- Right half of the bracket that hangs a tilting camera under a drone's nose.
- Datum: the tilt axis at mid-width. x to the right, y rearward, z up.
- Camera: at most 15 g, side at x 11.5, with a 6.8 bore through its 1.05 wall. It tilts 90° and sweeps a radius of 24.3.
- Its leads, one of 1 mm and three of 0.5, leave through that bore and enter the fuselage behind, at x 14.2. Tilting must not pull them.
- The left half meets this one at x 0; its two 1.4 mm thread-forming screws arrive at y 29, z ±8.
- Nose above: a post face at x 5.5, y 28, z 15, with a screw from above.
- Belly: a seat at y 35.8, z -9.6, with a screw from below at x 0.
- Outdoor use; 100,000 a year.

The leads decide the pivot: it is a hollow trunnion, 6.6 mm outside and about 4.3 inside, so they run along the tilt axis and only twist. A 3 mm slot in its side lets them turn rearward inside the cheek, and a notch in the back plate lets them on to the fuselage.

The cheek is an ABS cup with walls of about 1 mm. It carries half of a 1.6 mm back plate, whose front face lies 25.8 mm behind the axis, 1.5 mm clear of the camera's sweep. Flanges along the plate's upper and lower edges and small gussets at the cup's rim stiffen it. A post reaches up to the nose and half a tongue reaches back under the belly, so the bracket is held at top and bottom.

Cup, trunnion and the bosses for the joining screws all open along the tilt axis. The injection mould draws that way, and only the post's upright hole needs a side pin.

CAD program (CadQuery, mm):

```python
"""Right cheek. The origin lies 4 behind the tilt axis, and x points to the left: the part is drawn at positive x and mirrored at the end."""

import math
import cadquery as cq

SKIN = 1.05
SHUT_OFF = 3  # lean of the edges at which a mould's halves shut on each other
CHEEK_Y, TILT_Z = -77, 22.3
TILT_AHEAD = 4  # so the camera clears the ground by 4 at every tilt
CAMERA_HALF = 11.5
CHEEK_R, CHEEK_IN, CHEEK_OUT = 11, 12.1, 20.8
CHEEK_BACK, CHEEK_PLATE, GUSSET = 23.4, 1.6, 3.5  # the back plate's rear face, its thickness and its gussets
CHEEK_RING, CHEEK_GROOVE, CHEEK_LINE = 6, 0.4, [(6, 10.9), (7.3, 10.9), (10.6, 6.3), (17.4, 6.3), (17.4, 5.3), (10.1, 5.3)]
PILOT = 1.1
CLEAR = 1.6
HANGER = (5.5, -53)
HANGER_Z = 37.3
CHEEK_SCREW = (25, 8)  # y, z
CHIN_SCREW, CHIN_SEAT, TONGUE_HALF, TONGUE_T = -45.2, 12.7, 2.8, 1.65  # ties the foot of the camera's bracket to the belly
FLANGE_X, FLANGE_T, FLANGE_Y = 15.8, 1.2, (26.3, 29.3)  # the bracket's flanges: where they run out, and the rear edge of the upper and the lower one
TRUNNION_D, TRUNNION_END = 6.6, 10.1


def slope(degrees):
    return math.tan(math.radians(degrees))


def facets(sections):
    """A ruled loft through polygons."""
    return cq.Solid.makeLoft([cq.Wire.makePolygon([cq.Vector(*p) for p in points], close=True) for points in sections], True)


def rib(y0, y1, z0, z1, start, end, draft=0.7):
    """A block along x that is as given at its end and grows by its draft toward its start."""
    grow = abs(end - start) * slope(draft)
    return (
        cq.Workplane("YZ", origin=(end, (y0 + y1) / 2, (z0 + z1) / 2))
        .rect(y1 - y0, z1 - z0)
        .workplane(offset=start - end)
        .rect(y1 - y0 + 2 * grow, z1 - z0 + 2 * grow)
        .loft(ruled=True)
    )


def post(u, v, d, start, end, draft=0.7, axis="z"):
    """A boss or core pin that is d across at its end and grows by its draft toward its start."""
    length = abs(end - start)
    if axis == "x":
        foot, way = cq.Vector(end, u, v), cq.Vector(start - end, 0, 0)
    else:
        foot, way = cq.Vector(u, v, end), cq.Vector(0, 0, start - end)
    if draft:
        return cq.Solid.makeCone(d / 2, d / 2 + length * slope(draft), length, foot, way)
    return cq.Solid.makeCylinder(d / 2, length, foot, way)


def cheek_skin(wall=0):
    sections = []
    for x, r, back in (
        (CHEEK_IN - bool(wall), CHEEK_R, CHEEK_BACK),
        (16 - wall * 0.4, CHEEK_R - 0.08, CHEEK_BACK - 0.08),
        (CHEEK_OUT - 0.6 - wall * 0.9, CHEEK_R - 0.2, 17.6 + wall * 0.4),
        (CHEEK_OUT - wall * 1.2, CHEEK_R - 0.8, 17 + wall * 0.4),
    ):
        r, back = r - wall, back - wall * CHEEK_PLATE / SKIN
        outline = (
            cq.Workplane("YZ", origin=(x, 0, 0))
            .moveTo(0, r)
            .lineTo(back, r)
            .lineTo(back, -r)
            .lineTo(0, -r)
            .threePointArc((-r, 0), (0, r))
            .close()
        )
        sections.append(outline.val())
    return cq.Solid.makeLoft(sections, True)


(y, z), r, top = CHEEK_SCREW, CHEEK_R, HANGER_Z - TILT_Z
hx, hy = HANGER[0], HANGER[1] - CHEEK_Y
inner = CHEEK_OUT - SKIN * 1.2

part = cq.Workplane(obj=cheek_skin()).cut(cheek_skin(SKIN))

plate = [
    [
        (x, v, w)
        for v, w in (
            (CHEEK_BACK - CHEEK_PLATE + lean, -r - lean),
            (CHEEK_BACK - CHEEK_PLATE + lean, r + lean),
            (CHEEK_BACK + lean, r + lean),
            (CHEEK_BACK + lean, -r - lean),
        )
    ]
    for x, lean in ((0, 0.2), (CHEEK_IN, 0))
]
part = part.union(facets(plate))  # half of the back plate, with its lugs and hanger post

for way, rear in zip((1, -1), FLANGE_Y):  # flanges that box the plate in
    root = CHEEK_BACK - 0.8
    stations = (
        (0, 0.2, root, rear + 0.1),
        (CHEEK_IN, 0, root, rear - 0.1),
        (FLANGE_X, -0.12, root, FLANGE_Y[0] - 0.8),
        (CHEEK_OUT - 1.6, -0.24, 17.9, 18.9),
    )
    part = part.union(facets([
        [
            (x, v, way * w)
            for v, w in ((front, r - FLANGE_T - lean / 2), (front, r + lean), (edge, r + lean), (edge, r - FLANGE_T - lean / 2))
        ]
        for x, lean, front, edge in stations
    ]))
    gusset = (
        (CHEEK_IN - GUSSET, 0.06, CHEEK_BACK - CHEEK_PLATE + 0.15),
        (CHEEK_IN + 0.1, 0.01, CHEEK_BACK - CHEEK_PLATE - GUSSET),
    )  # ties the cup's rim to the plate
    part = part.union(facets([
        [
            (x, v, way * w)
            for v, w in ((front, r - SKIN + lean), (front, r - lean), (root + 0.2, r - lean), (root + 0.2, r - SKIN + lean))
        ]
        for x, lean, front in gusset
    ]))

end, seat = CHIN_SCREW - CHEEK_Y + 1.9, CHIN_SEAT - TILT_Z  # half of the tongue under the chin, with half of the screw's hole
tongue = (
    cq.Workplane("XY", origin=(0, 0, seat))
    .polyline([(0, y + 2), (0, end), (TONGUE_HALF - 0.8, end - 0.05), (TONGUE_HALF, end - 0.9), (TONGUE_HALF, y + 2.1)])
    .close()
    .extrude(-TONGUE_T)
)
lead_way = rib(CHEEK_BACK - 2, CHEEK_BACK + 1, -1.8, 1.8, -1, 15.8, SHUT_OFF)
chin_hole = post(0, CHIN_SCREW - CHEEK_Y, CLEAR, seat + 0.05, seat - TONGUE_T - 0.05, 0)
part = part.union(tongue).cut(lead_way).cut(chin_hole)

for v in (-z, z):
    part = part.union(rib(CHEEK_BACK - 0.5, y + 1.7, v - 2, v + 2, 0, 5))
    part = part.cut(post(y, v, PILOT, -1, 4.3, 0, "x"))

hanger = (
    cq.Workplane("XY", origin=(0, 0, z + 1.9))
    .polyline([(0, hy - 1.8), (0, hy + 1.9), (hx + 0.9, hy + 1.8), (hx + 1.9, hy + 0.8), (hx + 1.9, hy - 0.8), (hx + 0.9, hy - 1.75)])
    .close()
    .extrude(r + 0.5 - (z + 1.9))
)
part = part.union(hanger).union(post(hx, hy, 3.5, r, top))
part = part.cut(post(hx, hy, PILOT, top + 1, top - 4.2, 0))

# hollow trunnion
part = (
    part.union(post(-TILT_AHEAD, 0, TRUNNION_D, CAMERA_HALF + 0.3, TRUNNION_END, 0, "x"))
    .union(post(-TILT_AHEAD, 0, TRUNNION_D + 1.2, inner + 0.1, CAMERA_HALF + 0.15, 0.7, "x"))
    .cut(post(-TILT_AHEAD, 0, TRUNNION_D - 2.3, TRUNNION_END - 1, inner, 0.5, "x"))
    .cut(rib(-TILT_AHEAD, 6 - TILT_AHEAD, -1.5, 1.5, TRUNNION_END - 1, inner, 0.5))
)

# grooves in its outer face
floor = (CHEEK_OUT - CHEEK_GROOVE, 0, 0)
bridges = cq.Workplane("YZ", origin=floor).polarArray(CHEEK_RING, 0, 360, 4).rect(2, 1.4).extrude(1)
ring = cq.Workplane("YZ", origin=floor).circle(CHEEK_RING + 0.5).circle(CHEEK_RING - 0.5).extrude(1).cut(bridges)
slot = cq.Workplane("YZ", origin=floor).center(12.3, 0).slot2D(6.6, 1).extrude(1)
part = part.cut(ring).cut(slot)
for way in (1, -1):
    line = cq.Workplane("YZ", origin=floor).polyline([(u, way * v) for u, v in CHEEK_LINE]).close().extrude(1)
    part = part.cut(line)

result = part.mirror("YZ")
```
